Inside a small box on the wrist, one air hose has to feed five lines. Design the piece that splits it.

All passages lie in one plane. Measure x back from the box's front face and y from its centre line. Four lines leave forward at y = ±7.5 and ±22.5; the valve barbs that they lead to end at x = 5.1. The supply hose comes through the rear wall at y = 16, the thumb's line at y = -16. That wall lies from x = 30.4 to 32 and clamps both tubes, so they need firm backing there. All tubes are silicone, 3 mm bore, 6 outside.

The room inside is 54.6 mm wide at the passages, and 5.6 mm high above and 5.9 below the passages. Two posts, 4.8 mm thick, stand at x = 26.4, y = ±10. Pressure runs from -55 to +105 kPa, and no passage may be under 1.8 mm. 30,000 a year.

A cross tube with six barbs is the shortest way to reach all the lines. I mould it in PP, parted through the barbs, with four slides for the bores.

The cross tube lies at x = 20 and is 7 mm thick, which clears the posts by 0.5 mm. It is 51.6 mm long. Its bore narrows from 3.6 mm at the ends to 3.0 in the middle, because the two cores are drawn out sideways. Each end has a 4.6 mm recess for a welded bung.

The forward barbs have their shoulders 4.5 mm from the tube's axis and end at x = 10, so 4.9 mm of free tube remains before the valves' barbs. The rear shoulders stand 9.8 mm out. That puts their 3.5 mm shanks from x = 29.8 to 32.55, right through the clamping wall. The branch bores taper from 2.1 mm at the tips to 1.8 at the cross tube.

CAD program (CadQuery, mm):

```python
"""Distributor. A cross tube with four branches forward, and the supply and the thumb's branch to the rear.

x = 0 is the box's front face, as in the brief, but x runs forward here: what lies behind that face has a negative x. z = 0 is the plane of the passages.
"""

import cadquery as cq

RING_FOLD, LITTLE_FOLD, THUMB_FOLD = (45, 11, 6, 12, 12), (68, 37.6, 12.5, 25, 5), (45, -38, 165, 42, 14)
ARCH = [RING_FOLD, LITTLE_FOLD]  # folds of the glove's cloth; this part uses only the fingers' names and order below
DIGITS = {
    "index": ([], (63.5, -25, -5), 6, 2, 250),
    "middle": ([], (71.5, 0, 0), 6, 2, 250),
    "ring": ([RING_FOLD], (62, 24, 9), 6, 2, 250),
    "little": (ARCH, (68, 49.3, 14), 4, 1, 200),
    "thumb": ([THUMB_FOLD], (42, -64.5, -22), 4, 2, 120),
}
FINGERS = list(DIGITS)[:4]
BARB_L, BARB_D, BARB_SHANK_D, BARB_TIP_D, BARB_BORE, STUB_D = 5.5, 4.1, 3.5, 2.8, 2.1, 6
VALVE_PITCH = 15
MAIN_X, MAIN_D, MAIN_BORE, MAIN_L, BRANCH_STUB, REAR_STUB, REAR_Y = -20, 7, 3.6, 49.6, 4.5, 9.8, 16  # the distributor
BUNG_SEAT = 1


def valve_y(digit):
    return (FINGERS.index(digit) - 1.5) * VALVE_PITCH


BRANCHES = [cq.Location((MAIN_X + BRANCH_STUB, valve_y(d), 0)) for d in FINGERS]
SUPPLY_IN, THUMB_OUT = (cq.Location((MAIN_X - REAR_STUB, y, 0), (0, 0, 1), 180) for y in (REAR_Y, -REAR_Y))
MAINS = [cq.Location((MAIN_X, 0, 0), (0, 0, 1), side * 90) for side in (-1, 1)]
BARB = [(0, BARB_SHANK_D / 2), (BARB_L / 2, BARB_SHANK_D / 2), (BARB_L / 2, BARB_D / 2), (BARB_L, BARB_TIP_D / 2)]


def make_turned(profile):
    """A solid of revolution about X from (x, radius), closed on the axis at both ends."""
    return (
        cq.Workplane("XY")
        .polyline([(profile[0][0], 0), *profile, (profile[-1][0], 0)])
        .close()
        .revolve(360, (0, 0, 0), (1, 0, 0))
        .val()
    )


def make_barb(stub):
    """A barb with its shoulder at x = 0, on a stub of that length."""
    return make_turned([(-stub, STUB_D / 2), (0, STUB_D / 2), *BARB])


def distributor_ports():
    """Each barb's shoulder, and how far it stands from the main's axis."""
    return [(port, abs(port.toTuple()[0][0] - MAIN_X)) for port in (*BRANCHES, SUPPLY_IN, THUMB_OUT)]


def branch_bore(stub):
    return [(-stub, BARB_BORE / 2 - 0.14), (BARB_L, BARB_BORE / 2)]


def main_bore():
    """Half of it, with the seat of its bung."""
    end, seat = MAIN_L / 2, MAIN_BORE / 2 + 0.5
    return [(0, MAIN_BORE / 2 - 0.3), (end, MAIN_BORE / 2), (end, seat), (end + BUNG_SEAT, seat)]


distributor = (
    cq.Workplane("XZ", origin=(MAIN_X, 0, 0))
    .circle(MAIN_D / 2)
    .extrude(MAIN_L / 2 + BUNG_SEAT, both=True)
)
for port, stub in distributor_ports():
    distributor = distributor.union(make_barb(stub).moved(port))
for port, stub in distributor_ports():
    distributor = distributor.cut(make_turned(branch_bore(stub)).moved(port))
for half in MAINS:
    distributor = distributor.cut(make_turned(main_bore()).moved(half))

result = distributor
```
